The extraction cabin of a laboratory machine has a service hatch, and it needs a cover that users take off by hand for cleaning. The same cover shows the status: heating, mixing, magnet or waiting.

Heights are from the machine's deck.
- The cabin is 420 mm wide and 358 mm high. Its hatch, 380 x 184 mm, lies from 138 to 322 mm.
- Two supports carry the cover's lower edge at 122 mm; a neighbouring bay's lid ends at 118 mm.
- Magnetic tape, 12 mm wide, holds it to the steel round the hatch.
- Four lamps, 51 mm apart, sit behind a green diffuser 200 x 30 mm, centred at 266 mm and 5 mm left of the middle. The diffuser is glued to the cover's back and carries the lamps' board, whose lead unplugs.
- UV-C burns inside and in front of the cover, but only while the machine's outer door is locked. The cover is wiped with disinfectant.
- 200 a year.

Black acrylic sheet, 3 mm thick, is opaque to the lamps inside and gives a finished face without paint. The panel is 430 mm wide and runs from the supports at 122 mm to the cabin's top at 358 mm. It weighs 430 x 236 x 3 mm x 1.19 g/cm³ = 0.36 kg. Diffuser, lamps and tape add 0.15 kg. The supports carry all 0.5 kg, so the tape only has to hold the panel against the steel. All round the hatch it overlaps by at least 16 mm, enough for the 12 mm tape.

The panel is 10 mm wider than the cabin, and stands out by that much on the right to pull at. Flush with the cabin's sides and top, it would give the fingers no hold, as the tape leaves a gap of only 1.5 mm behind it. On the right, 26 mm stay free between the panel and the outer door's gas spring, enough for the fingers. Nothing may stand out on the left or at the top: the machine's pipetting head passes 9.5 mm from the cabin's left side, and the beam that carries it 7 mm above the top.

The four signs are cut right through: heat waves, two arrows, a horseshoe magnet and an hourglass. Each is 28 mm high, so the 30 mm diffuser behind just covers it and closes the openings. The laser cuts them in the same pass as the outline, and they cannot wear off as print would. The waves, at 3.4 mm wide, still read as separate lines.

Laser cutting leaves the acrylic's edges under tension, and a disinfectant with alcohol then crazes them. So each panel is annealed after cutting, at 80 °C for two hours, and cooled slowly before diffuser and tape go on. The manual names a disinfectant without alcohol.

The part in CadQuery (millimetres):

```python
"""Cabin front, drawn lying flat: x runs from the cabin's middle, y up from the deck, z out toward the user. ICON_Z and DECK_Z are heights from the ground."""

import math
import cadquery as cq

BOTH = (-1, 1)


def about(half):
    return (-half, half)


def row(pitch, count):
    """Evenly spaced places about 0."""
    return [pitch * (k - (count - 1) / 2) for k in range(count)]


DECK_Z = 290
LAMP_PITCH = 51
CABIN_X = 372
CABIN_W = 420
CABIN_H = 358
CABIN_FRONT_T = 3  # black acrylic, annealed after laser cutting
ICON_X = 367
ICON_Z = 556
CABIN_SILL = 122
GRIP_W = 10  # stands out on the cabin's right, to pull at


def outline(sketch, points):
    """Draws a closed wire through points (x, y, corner radius)."""
    corners = [cq.Vector(x, y, 0) for x, y, r in points]
    here = None
    for k, corner in enumerate(corners):
        r = points[k][2]
        start = middle = end = corner
        if r:
            a = (corners[k - 1] - corner).normalized()
            b = (corners[(k + 1) % len(corners)] - corner).normalized()
            half = a.getAngle(b) / 2
            start = corner + a * (r / math.tan(half))
            middle = corner + (a + b).normalized() * (r / math.sin(half) - r)
            end = corner + b * (r / math.tan(half))
        if here is None:
            sketch = sketch.moveTo(start.x, start.y)
        elif (start - here).Length > 1e-6:
            sketch = sketch.lineTo(start.x, start.y)
        if r:
            sketch = sketch.threePointArc((middle.x, middle.y), (end.x, end.y))
        here = end
    return sketch.close()


def centred(w, h, r=0, x=0, y=0):
    return [(x - w / 2, y - h / 2, r), (x + w / 2, y - h / 2, r), (x + w / 2, y + h / 2, r), (x - w / 2, y + h / 2, r)]


def lamp_windows():
    """The signs for heating, mixing, magnet and waiting, each as outlines about its own middle."""
    wave = [(0, -7, 1), (2, -1, 8), (-2, 8, 8), (0, 14, 1)]
    heat = [[(at + x + s * 1.7, y, r) for s in BOTH for x, y, r in wave[::s]] for at in row(7.5, 3)] + [centred(21, 4, 1, 0, -12)]
    arrow = [(14, 2, 0), (9, 14, 11), (-6, 14, 9), (-10, 9.5, 0), (-14, 11, 0), (-14, 2, 0), (-4, 3, 0), (-6.5, 6.5, 0), (-4, 9, 5), (6, 9, 7), (9, 2, 0)]
    mix = [[(s * x, s * y, r) for x, y, r in arrow] for s in BOTH]
    magnet = [[(-11, -7, 0), (-6, -7, 0), (-6, 9, 6), (6, 9, 6), (6, -7, 0), (11, -7, 0), (11, 14, 11), (-11, 14, 11)], *[centred(5, 4, 1, x, -12) for x in about(8.5)]]
    glass = [(10, 14, 1), (10, 11, 1), (8, 11, 0), (8, 6, 5), (1.5, 0, 1)]
    side = [*glass, *[(x, -y, r) for x, y, r in glass[-2::-1]]]
    return heat, mix, magnet, [[(s * x, s * y, r) for s in BOTH for x, y, r in side]]


front = (
    cq.Workplane("XY", origin=(GRIP_W / 2, (CABIN_SILL + CABIN_H) / 2, 0))
    .rect(CABIN_W + GRIP_W, CABIN_H - CABIN_SILL)
    .extrude(CABIN_FRONT_T)
    .edges("|Z")
    .fillet(2)
)
for at, sign in zip(row(LAMP_PITCH, 4), lamp_windows()):
    window = cq.Workplane("XY", origin=(ICON_X - CABIN_X + at, ICON_Z - DECK_Z, 0))
    for points in sign:
        window = outline(window, points)
    front = front.cut(window.extrude(CABIN_FRONT_T))

result = front
```
